Hand levers hang under a console's top, a painted steel sheet only 2 mm thick, and this part gives each its pivot. The pivot screw has an M8 thread 13 mm long and sits 25 mm below the sheet's underside, square to the plane in which the lever swings. The part must stay on one side of the lever, beside its slot. On three of the four levers a cable anchor plate is joined to one end of the part, so the ends must be flat and square. A hand pushes along the swing with up to 150 N, 175 mm above the pivot, and the cable pulls back against its anchor. The sheet must not buckle or crack. Four per machine are needed, 1,600 a year.

The thin sheet is the weak link, not the bracket. The hand's 150 N acts 148 mm above it, a tilting moment of about 22 N m, so the bracket is made long in the direction of the swing: 82 mm, welded along the sheet. That spreads the push and pull over a long line.

It is flat S235 plate, laser-cut, then drilled and tapped. At 12 mm thick it gives the M8 screw one and a half diameters of thread, and the plate's face is the stop for the screw's shoulder.

The pivot is 20 mm from one end and 62 mm from the other. Both ends are cut square for the cable anchors. Below the pivot the plate reaches only 11 mm further, and its short end is cut away at the lower corner.

The thread runs right through, so the same piece can be turned over for a lever that faces the other way.

CAD program (build123d, mm):

```python
"""Lever bracket. The origin is the pivot's axis at one face of the plate; x runs towards the long end, y up to the sheet's underside at y = 25."""

from math import dist, radians, sin, tan
from build123d import *

SHEET = 2
CONSOLE_TOP = 615
LEVER_Z = 588
BRACKET_T = 12
BRACKET_SHORT = 20
BRACKET_LONG = 62


def peg(d, a, b):
    return Solid.make_cylinder(d / 2, dist(a, b), Plane(origin=a, z_dir=Vector(b) - Vector(a)))


def bores(d, points, z0, z1):
    add([peg(d, (*p, z0), (*p, z1)) for p in points], mode=Mode.SUBTRACT)


def outline(points):
    """A flat face through corners (x, y) or (x, y, radius)."""
    corners, ends, edges = [Vector(p[:2]) for p in points], [], []
    for p, a, b, c in zip(points, corners[-1:] + corners, corners, corners[1:] + corners[:1]):
        back, on, r = (a - b).normalized(), (c - b).normalized(), p[2] if len(p) > 2 else 0
        half = radians(back.get_angle(on)) / 2
        ends.append((b + back * r / tan(half), b + on * r / tan(half), r and b + (back + on).normalized() * (r / sin(half) - r)))
    for (first, last, middle), following in zip(ends, ends[1:] + ends[:1]):
        edges += [Edge.make_three_point_arc(first, middle, last)] if middle else []
        edges += [Edge.make_line(last, following[0])] if (last - following[0]).length > 1e-6 else []
    return Face(Wire(edges))


def raised(face, z0, z1, plane=Plane.XY, mode=Mode.ADD, taper=0):
    """Extrudes a flat face from z0 to z1 off the plane."""
    face = plane.offset(z0) * (face if face.normal_at().Z * (z1 - z0) > 0 else -face)
    extrude(face, abs(z1 - z0), taper=taper, mode=mode)


top = CONSOLE_TOP - SHEET - LEVER_Z
with BuildPart() as bracket:
    raised(outline([(-BRACKET_SHORT, top), (-BRACKET_SHORT, 0), (-8, -11, 8), (BRACKET_LONG, -11), (BRACKET_LONG, top)]), -BRACKET_T, 0)
    bores(8, [(0, 0)], -BRACKET_T, 0)

result = bracket.part
```
